Above four battery packs in a sealed hull, this part carries the electronics and keeps the packs in place. Datum: the middle of the pack bay, x forward. The packs fill 384 × 262 mm with their foam gaps, and end 6.5 mm below the deck. Foam presses them down with about 550 N. Two bulkheads carry the deck at its ends, with M5 nuts at (±210, ±105). Pack leads rise at (±107, ±64.5). Boards on M3 screws stand 10 mm above the deck's underside: power at (±61, ±72) and (0, ±36); control, centred at x = 166, at (±36, ±56) and (±36, 0); autopilot, centred at (−160, −48), at ±15.25 both ways. A contactor at (−160, 45) has M5 fixings 26 mm to either side. Two radios that need cooling are taped on. Motor controllers begin 147 mm off centre; other structure starts 224 mm ahead. 300 a year.

This is a tray turned upside down: a flat top for the electronics and two flanges that hold the packs sideways. I make it of 2 mm 5052, laser cut and bent twice. It weighs about 0.8 kg and spreads the radios' heat, and in a dry hull it can stay bare.

The flanges stand 262 mm apart inside, to match packs and foam. They are 52 mm deep in all, so they overlap the packs by about 43 mm. Outside, the deck is 266 mm wide and leaves 14 mm to the controllers for their leads.

The flanges are 376 mm long, 4 mm short of each bulkhead. Beyond them the top runs on as lips of 240 mm width to a length of 444 mm, which rest on the bulkheads and take the four screws.

Sixteen 4.2 mm holes take pressed-in standoffs, and two 5 mm holes the contactor's studs. The four pack leads pass through 26 mm holes, large enough for plastic bushes that cover the cut edge.

CAD program (CadQuery, mm):

```python
"""Deck. Carries the electronics, and presses the packs onto their pad; its flanges hold them sideways."""

import cadquery as cq

SIDES = (1, -1)
CLEAR = {3: 3.4, 5: 5.5, 6: 6.6, 8: 9, 12: 12.4}
STANDOFF_D = 4.2
PACK_L = 186
PACK_W = 125
PACK_OUTLET = 12
PACK_GAP = 4  # on every side of a pack lies foam, which fills the gap and does not clamp
BAY_L = 2 * PACK_L + 3 * PACK_GAP
PACK_X, PACK_Y = (PACK_L + PACK_GAP) / 2, (PACK_W + PACK_GAP) / 2
DECK_T = 2
DECK_FLANGE = 52
DECK_W = 2 * (PACK_W + DECK_T) + 3 * PACK_GAP
LIP_L = 30
LIP_W = 240
DECK_SCREW_Y = 105
LIP_SCREW = 18
DECK_HOLE = 26
DECK_SCREWS = [(e * (BAY_L / 2 + LIP_SCREW), s * DECK_SCREW_Y) for e in SIDES for s in SIDES]
PACK_LEADS = [(e * (PACK_X + PACK_OUTLET), s * PACK_Y) for e in SIDES for s in SIDES]
STUD_D = 5
POWER_HOLES = [(e * 61, s * 72) for e in SIDES for s in SIDES] + [(0, s * 36) for s in SIDES]
CONTROL_X = 166
CONTROL_HOLES = [(e * 36, s * 56) for e in SIDES for s in SIDES] + [(e * 36, 0) for e in SIDES]
CONTACTOR_AT = (-160, 45)
CONTACTOR_EAR_Y = 26
PILOT_AT, PILOT_HOLES = (-160, -48), [(e * 15.25, s * 15.25) for e in SIDES for s in SIDES]  # 30.5 mm flight-controller pattern
STANDOFFS = POWER_HOLES + [(CONTROL_X + x, y) for x, y in CONTROL_HOLES] + [(PILOT_AT[0] + x, PILOT_AT[1] + y) for x, y in PILOT_HOLES]
CONTACTOR_STUDS = [(CONTACTOR_AT[0], CONTACTOR_AT[1] + s * CONTACTOR_EAR_Y) for s in SIDES]


def bar(width, height, top, radius):
    """A bar along the bay, its two upper long edges rounded."""
    return (
        cq.Workplane("XY", origin=(0, 0, top - height))
        .box(BAY_L - 8, width, height, centered=(True, True, False))
        .edges("|X and >Z")
        .fillet(radius)
    )


# sheet bent down at both sides, with inside radius DECK_T
channel = bar(DECK_W, DECK_FLANGE, DECK_T, 2 * DECK_T).cut(
    bar(DECK_W - 2 * DECK_T, DECK_FLANGE - DECK_T, 0, DECK_T)
)

deck = (
    cq.Workplane("XY")
    .rect(BAY_L + 2 * LIP_L, LIP_W)
    .extrude(DECK_T)
    .edges("|Z")
    .fillet(5)
    .union(channel)
)
for places, d in ((DECK_SCREWS, CLEAR[5]), (PACK_LEADS, DECK_HOLE), (STANDOFFS, STANDOFF_D), (CONTACTOR_STUDS, STUD_D)):
    deck = deck.cut(cq.Workplane("XY").pushPoints(places).circle(d / 2).extrude(DECK_T))

result = deck
```
